Four guide vanes slow the water round our pump's impeller. They need a rear wall that closes their passages and ties them to the casing. Please design it; we build 20,000 pumps a year.

Angles are from the top, seen from the motor, and radii from the shaft's axis.

- Casing: 304 stainless steel, 2 mm thick, inside radius 98 mm, with two inner flats, one at the top 94.5 mm from the axis and one 30° clockwise at 95.5 mm. 
- Vanes: 304 stainless steel; towards this wall each has two tabs, 4 × 1.5 mm and 1.5 mm tall. Four tabs are at radius 87.5 mm, the first 15.4° anticlockwise; four are at 90.2 mm, the first 29.6° clockwise. Both sets repeat every 90°. Tabs lie 2° off the tangent, moving outward clockwise.
- Impeller: 164 mm across, turning at 2,800 rpm. The casing is drawn off forward over it when the shaft's seal is changed.

Clean water, up to 80 °C.

Service sets the bore. The casing comes off while the impeller stays on its shaft, so the impeller must pass through this ring. A 167 mm bore leaves 1.5 mm all round the 164 mm rim.

The outside follows the casing at a distance of 0.2 mm, close enough to be laser-welded to it. It is 195.6 mm across, with flats 94.3 and 95.3 mm from the axis; a full circle would foul the casing's two flats. At the narrower flat the ring is still 10.8 mm wide.

Eight slots take the vanes' tabs. They are 1.9 mm wide for the 1.5 mm tabs, so that all eight enter together. About 3 mm of metal remains between the inner slots and the bore, more than the 2.25 mm (1.5 thicknesses) that stamping needs.

The ring is flat 304 sheet, 1.5 mm thick, so the tabs end level with its rear face and can be welded there. Stamping makes outline, bore and slots from one sheet.

CAD program (FreeCAD, mm):

```python
"""Diffuser cover. The rear wall of the passages; the impeller passes through it."""

import FreeCAD as App
import Part
from FreeCAD import Vector

SHEET = 2  # the casing's wall
BOWL_R = 100
OUTLET_SEAT = 96.5
FILL_ANGLE = -30
FILL_SEAT = 97.5
TAB_L, TAB_SHARES = 4, (0.25, 0.75)  # tabs on both edges place each vane between its plates for welding
DIFFUSER_T = 1.5
COVER_BORE = 167
COVER_PLAY = 0.2
GUIDES = 4
GUIDE_R = 88
GUIDE_FROM = 130
THROAT = 3.5
GUIDE_SHIFT = (THROAT + DIFFUSER_T) / 2
COVER_R = BOWL_R - SHEET - COVER_PLAY
Z = Vector(0, 0, 1)
GUIDE_PLACES = [App.Placement(Vector(), App.Rotation(Z, GUIDE_FROM + i * 360 / GUIDES)) for i in range(GUIDES)]


def on_guide(share):
    """A place on the hollow side of a guide vane, that share of the way along its arc, which ends one throat outside the next vane's nose."""
    turn = App.Placement(Vector(-GUIDE_SHIFT, -GUIDE_SHIFT, 0), App.Rotation(Z, -share * 360 / GUIDES))
    return turn * App.Placement(Vector(GUIDE_R, 0, 0), App.Rotation())


def tab_slots(places, on_arc, t):
    """The slots that take the tabs of a set of vanes, t thick."""
    r = 1.25 * t / 2
    y = (TAB_L - 0.4) / 2
    x0, x1 = t / 2 - r, t / 2 + r
    outline = Part.Wire([
        Part.LineSegment(Vector(x1, -y, 0), Vector(x1, y, 0)).toShape(),
        Part.Arc(Vector(x1, y, 0), Vector(t / 2, y + r, 0), Vector(x0, y, 0)).toShape(),
        Part.LineSegment(Vector(x0, y, 0), Vector(x0, -y, 0)).toShape(),
        Part.Arc(Vector(x0, -y, 0), Vector(t / 2, -y - r, 0), Vector(x1, -y, 0)).toShape(),
    ])
    slot = Part.Face(outline).extrude(Vector(0, 0, DIFFUSER_T))
    return [slot.transformed((p * on_arc(share)).toMatrix()) for p in places for share in TAB_SHARES]


cover = Part.makeCylinder(COVER_R, DIFFUSER_T)
cover = cover.cut(Part.makeCylinder(COVER_BORE / 2, DIFFUSER_T))
for slot in tab_slots(GUIDE_PLACES, on_guide, DIFFUSER_T):
    cover = cover.cut(slot)
for angle, seat in ((0, OUTLET_SEAT), (FILL_ANGLE, FILL_SEAT)):  # follows the bowl's two flats
    flat = Part.makeBox(10, 60, DIFFUSER_T, Vector(seat - SHEET - COVER_PLAY, -30, 0))
    cover = cover.cut(flat.rotated(Vector(), Z, 90 + angle))

result = cover.removeSplitter()
Part.show(result)
```
